Design the support under one long edge of a touch table's glass. An LCD lies just behind and must never feel the load.

Datum: the glass's 970 mm edge, at its middle. A 1 mm rubber bed, 9 mm wide, is stuck along the back of the glass at that edge; the table's frame hides only the outer 10 mm. Six tapped M4 studs stand 5 mm outside the edge, 170 mm apart. Their tops are level with the back of the bed and 10 mm behind the frame's 1.5 mm steel face, to which they are welded. The LCD's rim lies 4 mm behind the stud tops, with a soft foam seal in between. The frame's wall is 26 mm outside the glass.

Two flat sensor tails leave the glass 18 mm either side of the middle and must pass through to the back. A visitor may put 500 N beside one stud. We build 1,200 a year.

The load lands about 4.5 mm inside the glass edge and the stud is 5 mm outside it, so 500 N tries to tip the support with 9.5 mm of lever. A flat strip would pass that to the stud as bending in thin sheet. An angle has a heel to stand on: 10 mm beyond the stud, it presses on the frame with 475 N, and the stud is only pulled.

It is 2 mm galvanised DX51D, laser cut and folded once, with no coating needed. The heel reaches 10 mm forward, the same as the studs, so both touch when the screws are tight. The flat side runs 9 mm under the glass, the full width of the bed and still hidden. At 2 mm thick it leaves 2 mm for the foam.

Six 4.5 mm holes over the studs let the M4 threads through. A 70 mm slot in the middle lets both sensor tails through.

CAD program (FreeCAD, mm):

```python
"""Long ledge.

Origin: middle of the glass's long edge, level with the stud tops, 1 mm behind the glass.
X runs outward from the glass, Z toward the back of the table.
"""

import math

import FreeCAD as App
import Part
from FreeCAD import Vector

WINDOW = (542, 950)
M4_HOLE = 4.5
LAP = 10
GLASS_T = 6
STRIP_W = 9
GASKET_SQUEEZED = 3
BED_T = 1
STUD_OUT = 5
STUD_PITCH = 170
STUD_COUNTS = (6, 4)
LEDGE_T = 2
LEDGE_OUT = 16
TAIL_SLOT = 70
PANEL = (WINDOW[0] + 2 * LAP, WINDOW[1] + 2 * LAP)
STUD_L = GASKET_SQUEEZED + GLASS_T + BED_T

BEND_IN = LEDGE_T
BEND_OUT = BEND_IN + LEDGE_T

# screwed down hard on the studs, with its heel on the bezel
y0 = -PANEL[1] / 2
bend = Vector(LEDGE_OUT - BEND_OUT, y0, -BEND_IN)
diagonal = Vector(math.sqrt(0.5), 0, math.sqrt(0.5))

p1 = Vector(-STRIP_W, y0, 0)
p2 = bend + Vector(0, 0, BEND_IN)
p3 = bend + Vector(BEND_IN, 0, 0)
p4 = Vector(LEDGE_OUT - LEDGE_T, y0, -STUD_L)
p5 = Vector(LEDGE_OUT, y0, -STUD_L)
p6 = bend + Vector(BEND_OUT, 0, 0)
p7 = bend + Vector(0, 0, BEND_OUT)
p8 = Vector(-STRIP_W, y0, LEDGE_T)

profile = Part.Wire([
    Part.LineSegment(p1, p2).toShape(),
    Part.Arc(p2, bend + diagonal * BEND_IN, p3).toShape(),
    Part.LineSegment(p3, p4).toShape(),
    Part.LineSegment(p4, p5).toShape(),
    Part.LineSegment(p5, p6).toShape(),
    Part.Arc(p6, bend + diagonal * BEND_OUT, p7).toShape(),
    Part.LineSegment(p7, p8).toShape(),
    Part.LineSegment(p8, p1).toShape(),
])
ledge = Part.Face(profile).extrude(Vector(0, PANEL[1], 0))

stud_holes = [
    Part.makeCylinder(
        M4_HOLE / 2,
        LEDGE_T,
        Vector(STUD_OUT, (i - (STUD_COUNTS[0] - 1) / 2) * STUD_PITCH, 0),
    )
    for i in range(STUD_COUNTS[0])
]

# for the touch sensor's tails
r = M4_HOLE / 2
s = TAIL_SLOT / 2 - r
a = Vector(STUD_OUT + r, -s, 0)
b = Vector(STUD_OUT + r, s, 0)
c = Vector(STUD_OUT - r, s, 0)
d = Vector(STUD_OUT - r, -s, 0)
slot_outline = Part.Wire([
    Part.LineSegment(a, b).toShape(),
    Part.Arc(b, Vector(STUD_OUT, TAIL_SLOT / 2, 0), c).toShape(),
    Part.LineSegment(c, d).toShape(),
    Part.Arc(d, Vector(STUD_OUT, -TAIL_SLOT / 2, 0), a).toShape(),
])
tail_slot = Part.Face(slot_outline).extrude(Vector(0, 0, LEDGE_T))

result = ledge.cut(stud_holes).cut(tail_slot)
Part.show(result)
```
